- Purpose: to hold a disc magnet, 4 mm across and 1.5 mm thick, under an angle sensor on a robot joint's axis, and to come off in repairs so that the motor can be lifted away.
- Seat: the shoulder of a 2.49 mm stainless rod, which is the datum. Above it stands an M2 end 3.5 mm long; the lowest 1.1 mm has no thread.
- Magnet's outer face: 5.5 mm above the datum. The sensor's board is at 7.5 mm.
- Surroundings: a part turning at up to 2412 rpm, with a 5 mm bore up to 3 mm above the datum, then a well 9.5 mm across up to 4.3 mm. Don't touch it.
- Tool: a nut driver from above, inside the well.
- The magnet's field must not be weakened.
- Quantity: 600 a year.

The magnet must not sit on anything magnetic, and the part is small, with a fine thread, so free-cutting brass C360 suits it. I turn it from 5.5 mm hexagon bar, which gives the flats for the nut driver without milling.

The lower part is a 4 mm stem, which leaves 0.5 mm all round in the spinning bore. The hexagon begins at 3.4 mm, 0.4 mm above the floor of the well, and is 2.1 mm high. Its corners measure 6.4 mm, so the driver has room in the 9.5 mm well.

The pocket for the magnet is 4.1 mm across and 1.5 mm deep, so the magnet is flush at 5.5 mm, with 0.1 mm on the diameter for adhesive. At the flats 0.7 mm of wall remains round it. The M2 thread runs through into the pocket, which makes tapping easy, and the rod's end stops 0.5 mm below the magnet.

The model, in FreeCAD:

```python
"""Magnet cap. It carries the output encoder's magnet. With it unscrewed, the motor lifts off the rod."""

import math

import FreeCAD as App
import Part
from FreeCAD import Vector

ROD_MAGNET = (4, 1.5)  # output encoder: one pole pair
ROD_THREAD = 2
CAP_AF, CAP_D, CAP_H, CAP_HEAD_H = 5.5, 4, 5.5, 2.1

cap = Part.makeCylinder(CAP_D / 2, CAP_H - CAP_HEAD_H)

corner_r = CAP_AF / 2 / math.cos(math.radians(30))
corners = [
    Vector(
        corner_r * math.cos(math.radians(60 * i)),
        corner_r * math.sin(math.radians(60 * i)),
        CAP_H - CAP_HEAD_H,
    )
    for i in range(6)
]
hexagon = Part.Face(Part.makePolygon(corners + [corners[0]]))
cap = cap.fuse(hexagon.extrude(Vector(0, 0, CAP_HEAD_H))).removeSplitter()

cap = cap.cut(Part.makeCylinder(ROD_THREAD / 2, CAP_H + 2, Vector(0, 0, -1)))
cap = cap.cut(
    Part.makeCylinder(
        (ROD_MAGNET[0] + 0.1) / 2, ROD_MAGNET[1] + 1, Vector(0, 0, CAP_H - ROD_MAGNET[1])
    )
)

result = cap
Part.show(result)
```
